This small gear sits on the motor of a toy quadcopter and drives the rotor's crown gear, slowing it 3.67 times. Measure everything from the point where the motor and rotor axes cross.

The motor's shaft is smooth, 0.8 mm in diameter, and ends 4.1 mm from that point; the boss on the motor's face begins at 8.0 mm. The crown gear is acetal and has 33 teeth of module 0.3, made for a 20° pinion with a profile shift of +0.3. Its teeth lie between 4.8 and 5.7 mm from the rotor axis, and its tooth spaces are 1.92 mm deep below the motor's axis. Its rim ends at 5.73 mm.

The motor gives 1.0 mN·m at its current limit and 3.7 mN·m if it stalls without one. It turns at up to 50,000 rpm, in rooms that may be warm and humid. There is no lubrication plan. Quantity: 1.2 million a year.

A ratio of 3.67 against 33 teeth means nine teeth. So few would be thin at the foot. The +0.3 shift thickens them at the pitch circle from 0.47 to 0.54 mm. Their tips reach 1.74 mm from the axis, 0.18 mm short of the crown's tooth floor.

I mould it in PA6, which runs quietly on other plastics and stretches over a shaft without cracking. The shaft is smooth, so only the press fit carries torque. The bore is 0.75 mm on the 0.8 mm shaft and is kept fully round. The teeth are 2.0 mm wide, which covers the crown's face. A 3.6 mm hub behind them, outside the crown's rim, lengthens the grip to 3.3 mm, lead-in not counted, and puts more material round it.

I expect about 7 mN·m when warm and moist, still to be tested. The bore needs gauging, because a loose one could slip at a full stall. A small lead-in starts it on the shaft.

The part in build123d (millimetres):

```python
"""Pinion. Its full round bore is pressed on the motor's shaft; moist, warm and relaxed it should hold about 7 mN m, twice what the stalled motor gives, which is still to be tested.
The origin is on the motor's axis at the back of the teeth, 6.2 mm from the point where the axes cross; z points toward that point."""

from math import acos, cos, degrees, pi, radians, sin, tan
from build123d import *

MOTOR_SHAFT_D = 0.8
MODULE = 0.3
PINION_TEETH = 9
SHIFT = 0.3
PINION_R = MODULE * PINION_TEETH / 2
PINION_TIP, PINION_ROOT = PINION_R + MODULE * (1 + SHIFT), 0.95
PINION_W = 2.0
PINION_HUB_D = 3.6
PINION_HUB_L = 1.5
PINION_PRESS = 0.05


def polar(r, angle):
    return r * cos(radians(angle)), r * sin(radians(angle))


def sense(outline):
    """1 for an outline that runs anticlockwise, else -1."""
    return 1 if sum(a[0] * b[1] - b[0] * a[1] for a, b in zip(outline, outline[1:] + outline[:1])) > 0 else -1


def level(z, down=False):
    return Plane((0, 0, z), (1, 0, 0), (0, 0, -1 if down else 1))


def drawn(plane, *outlines, r=0.0):
    with BuildSketch(plane) as s:
        for outline in outlines:
            Polygon(*outline[::sense(outline)], align=None)
        if r:
            fillet(s.vertices(), r)
    return s.sketch


def side_view(y, *outlines, r=0.0):
    """Outlines (x, z) at y, facing -y."""
    return drawn(Plane.XZ.offset(-y), *outlines, r=r)


def circles(plane, centres, d):
    with BuildSketch(plane) as s:
        with Locations(*centres):
            Circle(d / 2)
    return s.sketch


def discs(z, centres, d, down=False):
    return circles(level(z, down), [(x, -y if down else y) for x, y in centres], d)


def pinion_half_angle(r):
    """Half the angle that a pinion's tooth spans at radius r, in degrees."""
    pressure = radians(20)
    involute = lambda a: tan(a) - a
    thickness = MODULE * (pi / 2 + 2 * SHIFT * tan(pressure))
    return degrees(thickness / (2 * PINION_R) + involute(pressure) - involute(acos(min(PINION_R * cos(pressure) / r, 1))))


root, base, tip = PINION_ROOT, PINION_R * cos(radians(20)), PINION_TIP
with BuildPart() as p:
    with BuildSketch():
        with BuildLine():
            for k in range(PINION_TEETH):
                at = lambda r, side, k=k: polar(r, 360 * k / PINION_TEETH + side * pinion_half_angle(r))
                Line(at(root, -1), at(base, -1))
                ThreePointArc(at(base, -1), at((base + tip) / 2, -1), at(tip, -1))
                Line(at(tip, -1), at(tip, 1))
                ThreePointArc(at(tip, 1), at((base + tip) / 2, 1), at(base, 1))
                Polyline(at(base, 1), at(root, 1), at(root, -1, k + 1))
        make_face()
    extrude(amount=PINION_W)
    extrude(discs(0, [(0, 0)], PINION_HUB_D, down=True), PINION_HUB_L)
    bore = (MOTOR_SHAFT_D - PINION_PRESS) / 2
    revolve(side_view(0, [(0, -PINION_HUB_L), (bore + 0.15, -PINION_HUB_L), (bore, 0.2 - PINION_HUB_L), (bore, PINION_W), (0, PINION_W)]), Axis.Z, mode=Mode.SUBTRACT)

result = p.part
```
